- Job: one of two lengthwise beams that carry a charging robot's deck on its springs.
- Datum: the beam's mid-length, y along it, z = 0 at the deck's underside.
- The deck is welded on top. Cross members, 60 high, meet the ends at y = ±470.
- Spring pads, 80 wide and 170 long, are welded below at z = -60, centred at y = ±285. M10 spring screws come up through them 72 to each side of those centres; their way must stay free.
- A tray hangs below by M6 screws at y = -83 and 187, driven from beneath; the inside can't be reached.
- Load: 1,962 N down at y = ±490, carried at the springs; three times that over kerbs.
- Road spray. 600 a year.

The deck and the spring pads fix a height of 60 mm, and the cross members a length of 940. Within that, a closed tube resists both bending and the twist of an uneven floor, and needs only a saw and a drill.

The moment over a spring is 1,962 × 205 = 402 N m. At its largest holes a 40 × 60 × 3 tube keeps a section modulus of about 6,900 mm³, so it sees 58 MPa, and 175 MPa over kerbs. S235 bears that and welds easily.

All holes are in the bottom wall only. Four of 13.5 mm clear the M10 spring screws. Two of 9 mm take M6 blind rivet nuts, since no spanner gets inside. The tube is powder coated once the frame is welded.

The part in build123d (millimetres):

```python
"""Rail. Here z = 0 is the tube's mid-height, 30 below the deck's underside."""

from build123d import *

AXLE_Y = 285
LADDER, LADDER_WALL, LADDER_R = (40, 60), 3, 5
CROSS_Y = 490
SPRING_BOLTS = (42, 72)
BELLY_Y = 52
BELLY_SCREW = 135
CLEAR = {3: 3.4, 4: 4.5, 5: 5.5, 6: 6.6, 8: 9, 10: 11, 12: 13.5}
RIVET_NUT = {6: (9, 11), 8: (11, 14)}
DOWN = (Align.CENTER, Align.CENTER, Align.MAX)


def holes(places, d, depth):
    """Holes that go down from each place."""
    with Locations(*places):
        Cylinder(d / 2, depth, align=DOWN, mode=Mode.SUBTRACT)


def box_section(size, wall, r, plane):
    with BuildSketch(plane) as sketch:
        RectangleRounded(*size, r)
        RectangleRounded(size[0] - 2 * wall, size[1] - 2 * wall, r - wall, mode=Mode.SUBTRACT)
    return sketch.sketch


half = CROSS_Y - LADDER[0] / 2
with BuildPart() as rail:
    extrude(box_section(LADDER, LADDER_WALL, LADDER_R, Plane.XZ), half, both=True)
    floor = LADDER_WALL - LADDER[1] / 2
    holes([(0, BELLY_Y + side * BELLY_SCREW, floor) for side in (-1, 1)], RIVET_NUT[6][0], LADDER_WALL)
    holes([(0, axle + y, floor) for axle in (-AXLE_Y, AXLE_Y) for y in (-SPRING_BOLTS[1], SPRING_BOLTS[1])], CLEAR[12], LADDER_WALL)

result = rail.part
```
